- Closes the gap between floor and body along one side of an indoor mobile robot.
- Datum: x from mid-length, y inward from the outer face, z above the floor, mm.
- It must close the heights from z = 20 to 140. Corner pieces meet it at 45°, 835 apart at the outer face.
- It is screwed down on a base plate whose top is at z = 131.35 and whose edge is at y = 12; M5 threads at x = ±150 and ±350, y = 22.
- Two M18 sensors at x = ±190, z = 76.5. Their 25 mm heads, 3 thick, must stay behind the outer face.
- A glued safety edge, 11 high, fills z = 20 to 31 and bears at y = 7. Its lead passes at x = −186, z = 25.5.
- A plastic side cover of about 2 kg hooks over the top edge, which lies at y = 7 to 10.
- Behind it turn a drive wheel, 150 in diameter at mid-length, from y = 35 inward, and two castors at x = ±350, which swing out to y = 14 below z = 100.
- 100 per year.

One section over 835 mm, with a ledge, a hook edge and a seat for the safety strip, suits an extrusion in 6063-T6. At 100 lengths a year the die is a small cost.

A 3 mm web stands at y = 7 to 10. It is the strip's seat below and the cover's hook edge above. Six ribs stand 7 mm out from it at a pitch of 17. They are open behind, so the die needs no core. The ledge reaches in to y = 32 and lies on the base plate, with four 6 mm holes for the M5 screws. It ends 3 mm short of the drive wheel, and the web's back stays 4 mm off the castors.

Each end is sawn at 22.5°, half of the corner's 45°, and 834.7 mm leaves 0.15 mm at each joint. At each sensor the ribs are milled away 26 mm wide down to the web. The 3 mm head then stays 4 mm behind the outer face.

The part in build123d (millimetres):

```python
"""Side skirt."""

import math
from build123d import *

PLATE = 6.35
SEAM = 0.3  # off the length, half at each corner joint
LENGTH = 935
BEVEL = 50
SKIRT_LOW, SKIRT_TOP = 20, 140
RIBS, RIB, RIB_PITCH, RIB_DEPTH, SKIRT_WALL = 7, 11, 17, 7, 3
EDGE_LEAD = (-186, SKIRT_LOW + RIB / 2, 5)
LEDGE, LEDGE_HOLES, SKIRT_HOLE, SKIRT_PIN_HOLE = 32, 22, 6, 6.5
SIDE_SCREWS = (-350, -150, 150, 350)
BEZEL_R = 6
SONAR_HOLE = 18.5
SONAR_SEAT = 26
SIDE_SONAR_Y = 190
SIDE_SONAR_Z = SKIRT_LOW + 3 * RIB_PITCH + RIB / 2
FLOOR_Z = 125
FLOOR_TOP = FLOOR_Z + PLATE
DOWN = (Align.CENTER, Align.CENTER, Align.MAX)
SIDES = (-1, 1)


def sin(degrees):
    return math.sin(math.radians(degrees))


def cos(degrees):
    return math.cos(math.radians(degrees))


def drill(d, depth):
    Cylinder(d / 2, depth, align=DOWN, mode=Mode.SUBTRACT)


def skirt_section():
    """The extrusion's outline, (y, z): hollow ribs, a web behind the grooves and the safety edge, and a ledge that lies on the base plate."""
    front, back, web = [], [], RIB_DEPTH + SKIRT_WALL
    for k in range(1, RIBS):
        low = SKIRT_LOW + k * RIB_PITCH
        front += [(RIB_DEPTH, low), (0, low), (0, low + RIB), (RIB_DEPTH, low + RIB)]
        back += [(web, low + SKIRT_WALL), (SKIRT_WALL, low + SKIRT_WALL), (SKIRT_WALL, low + RIB - SKIRT_WALL), (web, low + RIB - SKIRT_WALL)]
    ledge = [(web, FLOOR_TOP), (LEDGE, FLOOR_TOP), (LEDGE, FLOOR_TOP + SKIRT_WALL), (web, FLOOR_TOP + SKIRT_WALL), (web, SKIRT_TOP)]
    return [(web, SKIRT_LOW), (RIB_DEPTH, SKIRT_LOW), *front, (RIB_DEPTH, SKIRT_TOP), *ledge[::-1], *back[::-1]]


MITRE = 22.5
SKIRT_SIDE_LONG = LENGTH - 2 * BEVEL - SEAM
SIDE_SEATS = [(s * SIDE_SONAR_Y, SIDE_SONAR_Z) for s in SIDES]  # the sensors' heads lie sunk in the ribs
SIDE_HOLES = [*((*seat, SONAR_HOLE) for seat in SIDE_SEATS), EDGE_LEAD]
OUTWARD = Rot(90, 0, 0)  # turns z out of a skirt's face
length = SKIRT_SIDE_LONG
screws = SIDE_SCREWS
pins = ()
windows = ()
holes = SIDE_HOLES
seats = SIDE_SEATS

with BuildPart() as p:
    with BuildSketch(Plane.YZ):
        Polygon(skirt_section()[::-1], align=None)
    extrude(amount=length / 2, both=True)
    for s in SIDES:
        split(bisect_by=Plane((s * length / 2, 0, 0), z_dir=(-s * cos(MITRE), -sin(MITRE), 0)))
    with Locations([(x, LEDGE_HOLES, FLOOR_TOP + SKIRT_WALL) for x in screws]):
        drill(SKIRT_HOLE, SKIRT_WALL)
    for x in pins:
        with Locations((x, LEDGE_HOLES, FLOOR_TOP + SKIRT_WALL)):
            drill(SKIRT_PIN_HOLE, SKIRT_WALL)
    for x, z, wide, high in windows:
        with BuildSketch(Plane.XZ):
            with Locations((x, z)):
                RectangleRounded(wide, high, BEZEL_R)
        extrude(amount=-LEDGE, mode=Mode.SUBTRACT)
    for x, z, d in holes:
        with Locations(Pos(x, 0, z) * OUTWARD):
            drill(d, LEDGE)
    for x, z in seats:
        with Locations(Pos(x, 0, z) * OUTWARD):
            drill(SONAR_SEAT, RIB_DEPTH)

result = p.part
```
